This part closes a gripper's 50 × 30 × 10 mm sensor case; 800 a year. X and Y run from the case's centre, Z from its outer face toward the gripper. The opening is 47 × 27 mm, with latch windows 5 mm wide, reaching from the outer face to Z 2.5, at X 17.5 (upper wall) and −12 (lower wall). A circuit board, its top at Z 3.75, has 2.2 mm holes at (−10.8, 9.2) and (17, 0.2) and must be held down. Two sensors, 16 × 8 × 4.7 mm, sense 4 mm from their outer ends, at X −17.85 and 17.35, Y −6.5. They must lie within 1 mm of a steel flag's face, sliding at Z 11.9 to 12.1, in a slot 10.1 mm wide. A plug at (15, 6.3) is pushed home, and resin poured, after closing. A screw boss at (0, 10.5) ends at Z 8.5, and the 5 mm steel spacer in it at Z 10; a 5.7 mm cable slot at (−25, 10.8) needs shutting.

The sensors have to reach out of the case to the flag, so the lid gets a trough. It is 43.2 × 8.2 mm inside, so a sensor pushed against each end has its spot in the right place. Its floor is 0.6 mm thick and ends at Z 11.7, clear of the flag, with the sensors 0.8 to 1.0 mm away.

Moulded PA6 lets one part do the other jobs too. Two posts with 2 mm pegs pin the board, and a 12 × 9 mm hatch gives access for the plug and the resin. The lid is 1.5 mm thick with 0.25 mm of play round it. A tongue at the rear shuts the cable's slot.

Two hooks, 0.8 mm thick and about 6 mm long, snap into the windows. They bend by about half a millimetre, under 2 % strain. Their flanks taper 4° so that the mould's halves can shut along them without slides.

The part in FreeCAD (millimetres):

```python
"""Sensor carrier. Closes the housing and the sleeve's slot, pins the board and holds both sensors in a trough that enters the body's slot."""

import math

import FreeCAD as App
import Part
from FreeCAD import Vector

LEAD = 0.3  # lead-in on the pegs' tips
CASE_L = 50
CASE_H = 30
CASE_T = 10
CASE_WALL = 1.5
DRAFT = 1
CASE_SCREW, CASE_FILLET = (0, 10.5), 0.4
WELL_W = 6.4
SLEEVE_AT, SLEEVE_NECK = (10.8, 5.3), 5.7  # the sleeve drops into a slot that the carrier shuts
LED_Z = 4
HOOK_AT = ((17.5, 1), (-12, -1))  # X and side of the two latch windows
WINDOW_H = 2.5
HOOK_T = 0.8
HOOK_BARB = 0.65
HOOK_ROOT_W, HOOK_TAPER = 4.8, 4  # the hooks' flanks lean, since the mould's halves shut on each other along them
CARRIER_T, CARRIER_PLAY = 1.5, 0.25
CARRIER_Z = CASE_T - CARRIER_T
HATCH_AT, HATCH = (12, 6.6), (12, 9)  # opening in the carrier for plugging and pouring
TROUGH_X, TROUGH_Y, TROUGH_L, TROUGH_W, TROUGH_WALL = -0.25, -6.5, 43.2, 8.2, 0.8
TROUGH_FLOOR, TROUGH_TO = 11.1, 11.7  # the guided flag passes 0.8 to 1 from the sensors, which are sure to 1.6 on steel and blind to aluminium beyond 1
BOARD_T = 1
BOARD_Z = LED_Z - 0.25 - BOARD_T
BOARD_TOP = BOARD_Z + BOARD_T
BOARD_POSTS = ((-10.8, 9.2), (17, 0.2))
POST_D = 3
PEG_D = 2


def block(x, y, length, width, bottom, top):
    """A box centred on (x, y) between two heights."""
    return Part.makeBox(length, width, top - bottom, Vector(x - length / 2, y - width / 2, bottom))


def upright_edges(box):
    """The four vertical edges of a box."""
    return [e for e in box.Edges if e.BoundBox.ZLength > box.BoundBox.ZLength / 2]


def hook_outline(side):
    """Section (Y, Z) of a latch hook; its barb lies under the housing's wall."""
    face, under, catch = CASE_H / 2 - CASE_WALL - CARRIER_PLAY, CARRIER_Z, WINDOW_H - 0.05
    corners = [(face, under), (face - HOOK_T, under), (face - HOOK_T + 0.1, 0.8), (face - 0.2, 0.8), (face + HOOK_BARB, catch - 0.3),
               (face + HOOK_BARB, catch), (face + 0.06, catch)]
    return [(side * y, z) for y, z in corners]


def hook_blade(x, outline):
    """A section (Y, Z) between the tapering flanks of the hook at x."""
    points = [Vector(x - HOOK_ROOT_W, y, z) for y, z in outline]
    blade = Part.Face(Part.makePolygon(points + points[:1])).extrude(Vector(2 * HOOK_ROOT_W, 0, 0))
    root = HOOK_ROOT_W / 2
    tip = root - CARRIER_Z * math.tan(math.radians(HOOK_TAPER))
    points = [Vector(x + dx, -CASE_H, z) for dx, z in ((-root, CARRIER_Z), (-tip, 0), (tip, 0), (root, CARRIER_Z))]
    flanks = Part.Face(Part.makePolygon(points + points[:1])).extrude(Vector(0, 2 * CASE_H, 0))
    return blade.common(flanks)


# plate, its corner at the sleeve's neck stays square
plate = block(0, 0, CASE_L - 2 * (CASE_WALL + CARRIER_PLAY), CASE_H - 2 * (CASE_WALL + CARRIER_PLAY), CARRIER_Z, CASE_T)
plate = plate.makeFillet(0.6, [e for e in upright_edges(plate) if e.CenterOfMass.x > 0 or e.CenterOfMass.y < 0])
neck = block(-CASE_L / 2 + CASE_WALL, SLEEVE_AT[0] - 0.15, 2 * CASE_WALL, SLEEVE_NECK - 2 * CARRIER_PLAY, CARRIER_Z, CASE_T)
carrier = plate.fuse(neck).removeSplitter()

# screw well, open to the edge
sx, sy = CASE_SCREW
r = WELL_W / 2
arc = Part.Arc(Vector(sx + r, sy, CARRIER_Z), Vector(sx, sy - r, CARRIER_Z), Vector(sx - r, sy, CARRIER_Z)).toShape()
sides = Part.makePolygon([Vector(sx - r, sy, CARRIER_Z), Vector(sx - r, sy + WELL_W, CARRIER_Z),
                          Vector(sx + r, sy + WELL_W, CARRIER_Z), Vector(sx + r, sy, CARRIER_Z)])
well = Part.Face(Part.Wire([arc] + sides.Edges)).extrude(Vector(0, 0, CARRIER_T))
carrier = carrier.cut(well)

hatch = block(*HATCH_AT, *HATCH, CARRIER_Z, CASE_T)
carrier = carrier.cut(hatch.makeFillet(1, upright_edges(hatch)))

# trough
trough = block(TROUGH_X, TROUGH_Y, TROUGH_L + 2 * TROUGH_WALL, TROUGH_W + 2 * TROUGH_WALL, CASE_T, TROUGH_TO)
trough = trough.makeFillet(TROUGH_WALL + 0.3, upright_edges(trough))
pocket = block(TROUGH_X, TROUGH_Y, TROUGH_L, TROUGH_W, CARRIER_Z, TROUGH_FLOOR)
pocket = pocket.makeFillet(CASE_FILLET, [e for e in pocket.Edges if abs(e.CenterOfMass.z - TROUGH_FLOOR) < 0.01])
carrier = carrier.fuse(trough).removeSplitter().cut(pocket)

# board posts with their pegs, and hooks
parts = []
post_r = POST_D / 2 + 0.1
post_h = CARRIER_Z - BOARD_TOP
for x, y in BOARD_POSTS:
    parts.append(Part.makeCone(post_r - post_h * math.tan(math.radians(DRAFT)), post_r, post_h, Vector(x, y, BOARD_TOP)))
    parts.append(Part.makeCone(PEG_D / 2 - LEAD, PEG_D / 2, LEAD, Vector(x, y, BOARD_Z + 0.1)))
    parts.append(Part.makeCylinder(PEG_D / 2, BOARD_T - LEAD, Vector(x, y, BOARD_Z + 0.1 + LEAD)))
for x, side in HOOK_AT:
    parts.append(hook_blade(x, hook_outline(side)))

result = carrier.multiFuse(parts).removeSplitter()
Part.show(result)
```
